Across the front of a small robot's welded chassis, this cross member joins the plates that hold the front wheels to the two side plates. Measured from the centreline, 10 mm wheel plates butt against its front face at 130 to 140 mm and 231 to 241 mm on each side, up to 68 mm above the floor pan, and 8 mm side plates butt against its rear face at 204 to 212 mm; it stands on a 4 mm pan with 24.4 mm locating slots centred 75 mm each side. On an uneven floor one wheel pair carries 880 N, at worst all on its inner wheel, 164 mm from the centreline, with the axle 66 mm ahead of this member's front face; 400 chassis are built a year, for dry indoor use.

At worst the wheel load enters 44 mm inboard of the side plate's middle, so the rib bends across the chassis, by at most 880 N × 44 mm = 39 N m. A flat plate on edge carries that easily, and needs only laser cutting before it is welded in. I choose 4 mm S235.

Twist asks more of it. The axle lies 68 mm ahead of the rib's middle, so the load also twists the rib, by 880 N × 68 mm = 60 N m. The inner wheel plate takes 71% of the load, and sends 43 N m along the rib to the side plate. If the pan took none of that, the shear stress in the full 76 × 4 mm section would be about 110 MPa; S235 yields in shear at about 136 MPa. So 4 mm holds, with a fifth in hand before the pan's help, and must not be made thinner on the strength of the bending sum.

It is 494 mm wide, which leaves 6 mm beyond the outer wheel plates for a fillet weld. At 76 mm high it stands 8 mm above them for the same reason. Two tabs drop into the pan's slots and set its place.

Two 100 × 36 mm slots take out about 0.2 kg. They end 18 mm short of the inner wheel plates, so the welds keep solid metal behind them. Through a slot the section modulus is still 3,440 mm³, and the bending stress at most 11 MPa. The top corners are rounded to 6 mm.

CAD program (CadQuery, mm):

```python
"""Front rib, drawn flat: x runs across the chassis from its centreline, y is the height above the ground (the pan's top is at 34), and the front face is at z = 4."""

import cadquery as cq

SIDES = (-1, 1)

OMNI_W = 43
OMNI_X = 185.5
OMNI_SHIM = 2.5
FORK_SPAN = 2 * (OMNI_W + OMNI_SHIM)  # the chassis is unsprung: the forks are welded over a setting bar of this length, which sets all wheels in one plane within 0.5
PAN_BOTTOM = 30
PAN_T = 4
PAN_TOP = PAN_BOTTOM + PAN_T
TAB_L = 24
RIB_TOP = 110
CROSS_TABS = (-150, 150)
FORK_T = 10

reach = OMNI_X + FORK_SPAN / 2 + FORK_T + 6
mid_height = (PAN_TOP + RIB_TOP) / 2

tabs = (
    cq.Workplane("XY")
    .pushPoints([(x / 2, PAN_TOP - PAN_T / 2) for x in CROSS_TABS])
    .rect(TAB_L, PAN_T)
    .extrude(PAN_T)
)
slots = (
    cq.Workplane("XY")
    .pushPoints([(side * 62, mid_height) for side in SIDES])
    .slot2D(100, 36)
    .extrude(PAN_T)
)

rib = (
    cq.Workplane("XY")
    .center(0, mid_height)
    .rect(2 * reach, RIB_TOP - PAN_TOP)
    .extrude(PAN_T)
    .edges("|Z")
    .edges(">Y")
    .fillet(6)
    .union(tabs)
    .cut(slots)
)

result = rib
```
